Two pins from the tailplane carry a drone's fin. Inside the fin, between its two skins, something must grip them.

Datum: front pin's axis, at the fin's middle plane; y aft.

- Pins: 9.525 mm in diameter, at y 0 and 80, square to the fin. They enter from the inboard side, end 8 mm past the middle plane and are bonded.
- Inner skin faces: ±7.4 at y −25, ±10.5 at y 0, ±14.4 at y 80, ±12.3 at y 150. They are parallel over 18 mm above and below the pins.
- A 3 mm lead enters beside the pins at y 40, through a nylon grommet that snaps into a 10 mm hole, and turns up into the fin.
- Side load on the fin: about 200 N, acting 110 mm above the pins.
- Outdoor aircraft, −20 to +45 °C.
- The firm needs 400 a year, for left and right.

The side load makes 22 N m, 11 on each pin, over a grip of only 18 mm at the front one. Edge pressure there is 6 × 11 000 / (9.6 × 18²) = 21 MPa, too much to trust to plywood for years. I mill the rib from 12.7 mm plate in 6061.

Its outline follows the skins for 175 mm, less 0.12 mm for adhesive, so the load spreads into both of them. The pin holes are 9.6 mm, drilled across the plate, and leave 1.5 mm of metal above and below. That is thin, but the bonded pin supports it.

A 10 mm cross hole between the pins meets an 18 × 13 mm window, where the lead turns upward. Behind the rear pin a 48 × 18 mm window takes out weight. All window corners have a 6 mm radius, which suits an ordinary cutter.

The model, in CadQuery:

```python
"""Fin root rib. It lies flat: x runs aft, y across the fin and z up it; the front pin's axis is at x 1560, y 0, z 0.
In fin_z() and rib_blank(), x runs up the fin and y aft instead."""

import math
import cadquery as cq

SIDES = (1, -1)  # left, right; or upper, lower
BOND, SEAM = 0.12, 0.09  # an adhesive line; half of that between two half shells
FOIL_FULLNESS = (0.96, 0.48, 0.42, -0.08)  # a laminar section, thickest at 37% of the chord
FIN = [(-205, 1610, 1740, 0.01), (-202, 1592, 1754, 4), (-195, 1580, 1760, 7), (-180, 1572, 1770, 9), (-18, 1510, 1860, 14), (18, 1510, 1860, 14), (50, 1555, 1868, 14),
       (412, 1722, 1936, 11), (426, 1735, 1938, 9), (434, 1755, 1936, 5), (437, 1785, 1925, 0.01)]
FIN_PIN_Y = (1560, 1640)


def between(table, at):
    """The row of a table at a value of its first column."""
    k = min(max(sum(row[0] <= at for row in table), 1), len(table) - 1)
    a, b = table[k - 1], table[k]
    return tuple(u + (v - u) * (at - a[0]) / (b[0] - a[0]) for u, v in zip(a, b))


def steps(first, last, count):
    return [first + (last - first) * k / count for k in range(count + 1)]


def fullness(along):
    """An aerofoil's height over that of an ellipse; along is -1 at the leading edge and 1 at the trailing edge."""
    along = min(max(along, -1), 1)
    return FOIL_FULLNESS[0] - sum(c * along ** (k + 1) for k, c in enumerate(FOIL_FULLNESS[1:]))


def foil_height(y, lead, trail, high):
    along = (2 * y - lead - trail) / (trail - lead)
    return high * fullness(along) * math.sqrt(max(1 - along ** 2, 0)) + math.copysign(SEAM, high)


def fin_z(x, y, side):
    return side * foil_height(y, *between(FIN, x)[1:])


ACROSS = "XZ"  # x and z, as seen from the fin's side
FAR = 50


def drill(d, points, plane="XY"):
    """Holes square to a plane, through all."""
    return cq.Workplane(plane).pushPoints(points).circle(d / 2).extrude(FAR, both=True)


def window(size, point, radius):
    """A rectangular opening through all."""
    return cq.Workplane("XY").center(*point).box(*size, FAR).edges("|Z").fillet(radius)


def rib_blank(height, x, thickness, first, last):
    """A rib across x between two skins of height(x, y, side), from first to last in y."""
    def edge(side):
        ys = [first + (last - first) * t ** 1.6 for t in steps(0, 1, 18)]
        return [(y, side * (min(side * height(x + d * thickness / 2, y + e * BOND, side) for d in SIDES for e in SIDES) - BOND)) for y in ys]

    upper, lower = edge(1), edge(-1)[::-1]
    return (
        cq.Workplane("XY", origin=(0, 0, -thickness / 2))
        .spline(upper)
        .lineTo(*lower[0])
        .spline(lower[1:], includeCurrent=True)
        .close()
        .extrude(thickness)
    )


result = (
    rib_blank(fin_z, 0, 12.7, FIN_PIN_Y[0] - 25, FIN_PIN_Y[1] + 70)
    .cut(window((48, 18), (FIN_PIN_Y[1] + 40, 0), radius=6))
    .cut(drill(9.6, [(y, 0) for y in FIN_PIN_Y], ACROSS))
    .cut(drill(10, [(sum(FIN_PIN_Y) / 2, 0)], ACROSS))
    .cut(window((18, 13), (sum(FIN_PIN_Y) / 2, 0), radius=6))  # the rudder servo's lead turns up here
)
```
